This toothed driver passes a starter's pull to the engine's pawls, anticlockwise seen from the engine. Datum: its axis, z towards the engine, mm.

- Pawls: four teeth, 34 across the tips, 28.6 at the roots, z −11.5 to −2.
- Acetal reel: a 13.7 journal up to z −11, with a step at z −23 to rest on; a surrounding ring, 41.8 inside; a channel from radius 13.5 to 20.9, below z −14, with stop faces at −88° and 37°. From rest you lag 75° and lead 20°.
- Coil spring: 18.6 inside, 24.2 outside, up to z −8.8. Its upright 2.8 mm leg stands at radius 11.5, angle 16°, up to z −2.
- Screw: 12.4 flange at z −8.5, on an 8.2 post. Leave 0.5 end play.

Load: 4 N m, perhaps on one pawl; 2.4 comes through the leg, the rest through the stop. 200,000 a year, to 85 °C.

One pawl alone may take 4 N m / 15.7 mm = 257 N. Over a tooth's steep face that is about 12 MPa, which PA6-GF30 bears, so the driver can be a plain two-plate moulding. The steep faces lead; behind them long ramps lift the pawls once the engine runs faster. The tips are chamfered at the front.

Underneath it is hollow for the coil. Inside the coil a hub runs on the acetal journal for 12 mm, which keeps the driver from tilting under a one-sided load.

The spring's leg pushes with 2.4 N m / 11.5 mm = 210 N. I thicken the face round its hole to 4 mm, for a mean pressure of 19 MPa.

The stop faces are 125° apart and the travel is 95°, so the lug under the flange spans 30°. It takes about 86 N.

A conical recess lets the screw in, and its floor at z −9 gives the 0.5 mm end play.

The part in OpenSCAD (millimetres):

```openscad
// Cam.

$fn = 96;

DRAFT = 1;
CAM_TOP = -2;
CAM_FLOOR = -9;
CAM_FLANGE_TOP = -11.5;
RING_TOP = -11;
REEL_TOP = -13.5;
REEL_WALL = 2;
GROOVE_W = 11.2;
ROPE_Z = REEL_TOP - REEL_WALL - GROOVE_W / 2;
WEB_TOP = ROPE_Z - GROOVE_W / 2;
HUBS_MEET = -23;
POST_TIP_D = 8.2;
POST_DRAFT = 0.5;
PLAY = 0.3;
HUB_R = 8.5;
JOURNAL_R = 6.85;
CAM_R = 20.1;
CAM_FLANGE_T = 1.7;
TEETH = 4;
TOOTH_ANGLE = 51;
ROOT_R = 14.3;
TIP_R = 17.1;
RAMP = 48;
LAND = 41.5;
TIP_CHAMFER = 1.6;
RAMP_BLEND = 6;
ROOT_BLEND = 0.4;
RECESS_R = 9.5;
RECESS_FLOOR_R = 7.3;
LEG_ANGLE = 16;
LEG_SLOT_W = 3.1;
LEG_SLOT_IN = 10;
LEG_SLOT_OUT = 13.6;
ROOM_R = 12.5;
LOBE_R = 14.7;
CAM_WALL = 2;
SOCKET_SPAN = 48;
LUG_R = 19.6;
LUG_T = 2;
LUG_H = 5;
LUG_SPAN = 30;
WIRE = 2.8;
COIL_R = 10.7;
COILS = 5;
PITCH = 3;
LEG_BEND = 1.5 * WIRE;
KICK = 20;
COIL_Z = WEB_TOP + WIRE / 2 + 0.1;
COIL_ANGLE = LEG_ANGLE + atan(LEG_BEND / COIL_R);
LUG_ANGLE = COIL_ANGLE - KICK - LUG_SPAN;
LEG_ROOT = COIL_Z + COILS * PITCH + LEG_BEND;

eps = 0.01;
arc_steps = 16;

function polar(r, angle) = [r * cos(angle), r * sin(angle)];

function lean(height, angle = DRAFT) = abs(height) * tan(angle);

function unit(v) = v / norm(v);

function arc(r, from, to, centre = [0, 0], first = 0) =
    [for (i = [first:arc_steps]) centre + polar(r, from + (to - from) * i / arc_steps)];

// The corner p = [r, z, corner radius] between its neighbours a and b, as an arc
function rounded(a, p, b) =
    let (
        u = unit([a[0] - p[0], a[1] - p[1]]),
        v = unit([b[0] - p[0], b[1] - p[1]]),
        half = acos(u * v) / 2,
        centre = [p[0], p[1]] + unit(u + v) * p[2] / sin(half),
        middle = atan2(-u[1] - v[1], -u[0] - v[0]),
        swing = sign(cross(u, v)) * (90 - half)
    )
    arc(p[2], middle + swing, middle - swing, centre);

module level(z) {
    translate([0, 0, z]) children();
}

// A solid of revolution about z through [r, z] or [r, z, corner radius]
module turned(points) {
    n = len(points);
    rotate_extrude($fn = 192)
        polygon([
            for (i = [0:n - 1])
                each len(points[i]) == 3
                    ? rounded(points[(i + n - 1) % n], points[i], points[(i + 1) % n])
                    : [points[i]]
        ]);
}

// A convex outline that narrows on its way up from z = 0; its foot reaches eps below
module drafted(height, angle = DRAFT) {
    hull() {
        translate([0, 0, -eps])
            linear_extrude(eps) children();
        translate([0, 0, height - eps])
            linear_extrude(eps) offset(delta = -lean(height, angle)) children();
    }
}

module sector(r, from, to) {
    polygon(concat([[0, 0]], arc(r, from, to)));
}

under = CAM_FLANGE_TOP - CAM_FLANGE_T;
ceiling = CAM_TOP - CAM_WALL;

starts = [for (k = [0:TEETH - 1]) TOOTH_ANGLE + k * 360 / TEETH];

// Directions that the ramp and the drop behind the land face, from the start of a tooth
ramp_tilt = atan((ROOT_R - TIP_R * cos(RAMP)) / (TIP_R * sin(RAMP)));
drop = polar(ROOT_R, 360 / TEETH) - polar(TIP_R, RAMP + LAND);
drop_tilt = atan2(-drop[0], drop[1]);
drop_r = ROOT_R * cos(360 / TEETH - drop_tilt);
blend_end = ramp_tilt + acos((ROOT_R * cos(ramp_tilt) - RAMP_BLEND) / (TIP_R - RAMP_BLEND));

// One tooth, all its faces moved in by inset: blended crest, land, drop and root
function tooth(start, inset) =
    let (
        land_end = drop_tilt - acos((drop_r - inset) / (TIP_R - inset)),
        next_ramp = 360 / TEETH + ramp_tilt,
        root = polar(ROOT_R, start + 360 / TEETH)
            + polar(ROOT_BLEND / cos((drop_tilt - next_ramp) / 2), start + (drop_tilt + next_ramp) / 2)
    )
    concat(
        arc(RAMP_BLEND - inset, start + ramp_tilt, start + blend_end,
            polar(TIP_R - RAMP_BLEND, start + blend_end)),
        arc(TIP_R - inset, start + blend_end, start + land_end, first = 1),
        arc(-ROOT_BLEND - inset, start + drop_tilt, start + next_ramp, root)
    );

function outline(inset) = [for (start = starts) each tooth(start, inset)];

module teeth() {
    foot = outline(-lean(eps));
    top = outline(lean(CAM_TOP - CAM_FLANGE_TOP));
    n = len(foot);
    polyhedron(
        points = concat(
            [for (p = foot) [p[0], p[1], CAM_FLANGE_TOP - eps]],
            [for (p = top) [p[0], p[1], CAM_TOP]]
        ),
        faces = concat(
            [[for (i = [0:n - 1]) i]],
            [[for (i = [0:n - 1]) 2 * n - 1 - i]],
            [for (i = [0:n - 1]) [i, n + i, n + (i + 1) % n]],
            [for (i = [0:n - 1]) [i, n + (i + 1) % n, (i + 1) % n]]
        )
    );
}

module body() {
    intersection() {
        teeth();
        turned([
            [0, under], [CAM_R, under], [CAM_R, CAM_TOP - 4 * TIP_CHAMFER],
            [TIP_R - TIP_CHAMFER, CAM_TOP], [TIP_R - TIP_CHAMFER, CAM_TOP + eps], [0, CAM_TOP + eps]
        ]);
    }
    turned([[0, under], [CAM_R, under], [CAM_R, CAM_FLANGE_TOP, 0.4], [0, CAM_FLANGE_TOP]]);
}

module lug() {
    inner_r = LUG_R - LUG_T;
    level(under) mirror([0, 0, 1])
        difference() {
            drafted(LUG_H, POST_DRAFT) sector(LUG_R, LUG_ANGLE, LUG_ANGLE + LUG_SPAN);
            translate([0, 0, -1])
                cylinder(
                    h = LUG_H + 2,
                    r1 = inner_r - lean(1, POST_DRAFT),
                    r2 = inner_r + lean(LUG_H + 1, POST_DRAFT),
                    $fn = 192
                );
        }
}

// Room for the damper, the socket for its leg, and the hub inside it
module room() {
    turned([
        [0, under - eps], [ROOM_R, under - eps], [ROOM_R, under],
        [ROOM_R - lean(ceiling - under, POST_DRAFT), ceiling], [0, ceiling]
    ]);
    for (start = starts)
        level(under)
            drafted(ceiling - under, POST_DRAFT)
                sector(LOBE_R, start + RAMP - 2, start + RAMP + LAND - 12);
}

// The socket's edge runs along the flat ramp, half a wall (1 mm) inside it, at this angle and distance from the axis
ramp_angle = TOOTH_ANGLE - 360 / TEETH + ramp_tilt;
ramp_r = ROOT_R * cos(ramp_tilt) - CAM_WALL / 2;
socket_r = LOBE_R + 0.2;
socket_start = LEG_ANGLE - SOCKET_SPAN / 2;
socket_end = LEG_ANGLE + SOCKET_SPAN / 2;
rim_start = ramp_angle + acos(ramp_r / socket_r);

module socket() {
    level(ceiling) mirror([0, 0, 1])
        drafted(ceiling - LEG_ROOT)
            polygon(concat(
                [[0, 0], polar(ramp_r / cos(socket_start - ramp_angle), socket_start)],
                arc(socket_r, rim_start, socket_end)
            ));
}

module hub() {
    turned([
        [0, HUBS_MEET], [HUB_R - 0.1, HUBS_MEET, 0.3], [HUB_R + 0.02, CAM_FLOOR - 0.5],
        [RECESS_R + 1.1, ceiling], [RECESS_R + 1.1, ceiling + eps], [0, ceiling + eps]
    ]);
}

// Recess for the screw, and the bore that turns on the reel's journal
ledge = POST_TIP_D / 2 + PLAY + 0.1;
bore = JOURNAL_R + PLAY / 2;

module recess() {
    bore_end = bore + lean(HUBS_MEET - RING_TOP - PLAY, POST_DRAFT);
    turned([
        [0, CAM_TOP + eps], [RECESS_R, CAM_TOP + eps], [RECESS_R, CAM_TOP],
        [RECESS_FLOOR_R, CAM_FLOOR, 1.2], [ledge, CAM_FLOOR],
        [ledge, RING_TOP + PLAY], [bore, RING_TOP + PLAY, 0.4],
        [bore_end, HUBS_MEET], [bore_end, HUBS_MEET - eps], [0, HUBS_MEET - eps]
    ]);
}

module leg_slot() {
    rotate([0, 0, LEG_ANGLE])
        level(CAM_FLOOR)
            drafted(CAM_TOP - CAM_FLOOR + eps, POST_DRAFT)
                translate([(LEG_SLOT_IN + LEG_SLOT_OUT) / 2, 0])
                    offset(r = 1)
                        square([LEG_SLOT_OUT - LEG_SLOT_IN - 2, LEG_SLOT_W - 2], center = true);
}

difference() {
    union() {
        difference() {
            union() {
                body();
                lug();
            }
            room();
        }
        socket();
        hub();
    }
    recess();
    leg_slot();
}
```
